- Weatherproof cap on the front tower of an outdoor robot. It covers cable ends and gives the lidar's plinth a flat seat. The lidar's weight goes down steel posts, not through this part.
- Datum: lidar axis, and the tower's flat top. y is forward, z up.
- Tower top: z 0, from y -185 to 80. Behind it a spine is flat at z 29, from y -250 back. Both are one polyethylene moulding.
- Post sleeves, 14 across: x ±46, y ±45. Cable hole, 25 across: y -105.
- Two M6 screws into the spine: x ±28, y -285.
- Plinth gasket at z 88: 148 x 300 outside, 124 x 275 inside, from y -227 to 73. Plugs hang through it, and hands must reach them.
- Sun, rain, heat swings of 40 °C.
- 300 a year; no tool over 20,000 euros.

This is a light, closed, hollow shape that carries nothing, so I rotomould it in a UV-stabilised polyethylene with a 4 mm wall. The mould is cheap enough for 300 a year, and there is no seam on top for rain to find.

The underside steps up by 29 mm, to lie on tower and spine at once. The body is 200 mm wide and about 560 mm long, and runs on to the rear past the spine's screws. All its creases are rounded, as the process wants.

A 116 x 260 mm opening is routed in the top. It stays inside the gasket's ring, so the joint is dry, and a hand can get at the plugs.

Rotomoulded parts vary in shrinkage: 0.5% of the 285 mm from the posts' middle to the rear screws is 1.4 mm. The M6 screws therefore sit in 9 mm holes, with 1.5 mm of play each way. Over 40 °C the 285 mm grow by about 2 mm, but the tower is polyethylene too, and grows with them. The post holes are 14.5 mm and locate it.

CAD program (CadQuery, mm):

```python
"""Head, in the machine's coordinates: the brief's datum lies at x 0, y 1225 (LIDAR_Y), z 1153 (TOWER_Z)."""

import math
import cadquery as cq

CLEAR = {3: 3.4, 4: 4.5, 5: 5.5, 6: 6.6, 8: 9, 10: 11}  # clearance holes, ISO 273


def drawn_in(x, corners, shifts, wall=0):
    """A clockwise outline at x with each side moved inward by its shift, and its radii as they are inside a wall."""
    ps = [cq.Vector(u, v, 0) for u, v, _ in corners]
    ways = [(b - a).normalized() for a, b in zip(ps, ps[1:] + ps[:1])]
    turns = []
    for k, (p, corner) in enumerate(zip(ps, corners)):
        before, after = ways[k - 1], ways[k]
        turn = before.cross(after).z
        q = p + (before * shifts[k] - after * shifts[k - 1]) * (1 / turn)
        r = corner[2] + math.copysign(1, turn) * wall
        half = (math.pi - before.getAngle(after)) / 2
        reach = r / math.tan(half)
        middle = q + (after - before).normalized() * (r / math.sin(half) - r)
        turns.append([(p.x, p.y) for p in (q - before * reach, middle, q + after * reach)])

    outline = cq.Workplane("YZ", origin=(x, 0, 0)).moveTo(*turns[0][0])
    for k, (start, middle, end) in enumerate(turns):
        if k > 0:
            outline = outline.lineTo(*start)
        outline = outline.threePointArc(middle, end)
    return outline.close().val()


THIN = 4  # wall
TOWER_Z = 1153
HEAD_Z = 1241
LIDAR_Y = 1225
LIDAR_POSTS = [(x, y) for x in (-46, 46) for y in (LIDAR_Y - 45, LIDAR_Y + 45)]
POST_SLEEVE = (8.4, 14, 17)
MAST_PORT = (0, 1120)  # x, y of the cable hole
NECK_Z = 1182
NECK_BOLTS = [(28, 940), (-28, 940)]  # x, y
HEAD = [(762, NECK_Z, 9), (772, 1224, 12), (990, HEAD_Z, 60), (1305, HEAD_Z, 14), (1330, 1200, 20), (1305, TOWER_Z, 14), (1040, TOWER_Z, 14), (985, NECK_Z, 20)]


def head_body(wall):
    """A moulded body: one outline lofted along x, its creases rounded. With a wall: the room inside."""
    facets = (16, 9, 9, 22, 22, 3, 3, 3)
    slopes = [f / (100 - 76) for f in facets]
    slants = [math.hypot(1, m) for m in slopes]
    step = wall * sum((h - 1) / m for m, h in zip(slopes, slants)) / len(facets)
    end = [f + wall * (h - m) for f, m, h in zip(facets, slopes, slants)]
    crease = [(2 * wall - m * step / h) / (1 + 1 / h) for m, h in zip(slopes, slants)]

    places = [-100 + wall, -76 + step, 76 - step, 100 - wall]
    sections = [drawn_in(x, HEAD, shifts, wall) for x, shifts in zip(places, (end, crease, crease, end))]
    left, middle, right = [
        cq.Workplane(obj=cq.Solid.makeLoft([a, b], True)) for a, b in zip(sections, sections[1:])
    ]
    body = left.union(middle).union(right)
    for x in (places[0], places[3], places[1], places[2]):
        body = body.edges().filter(lambda e: abs(e.Center().x - x) < 0.01).fillet(7 - wall)
    return body


def holes(z, d, centres):
    return cq.Workplane("XY", origin=(0, 0, z)).pushPoints(centres).circle(d / 2).extrude(THIN)


head_cut = (
    cq.Workplane("XY", origin=(0, 1155, HEAD_Z))
    .rect(116, 260)
    .extrude(-8)
    .edges("|Z")
    .fillet(10)
)

result = (
    head_body(0)
    .cut(head_body(THIN))
    .cut(head_cut)
    .cut(holes(TOWER_Z, POST_SLEEVE[1] + 0.5, LIDAR_POSTS))
    .cut(holes(TOWER_Z, 25, [MAST_PORT]))
    .cut(holes(NECK_Z, CLEAR[8], NECK_BOLTS))
)
```
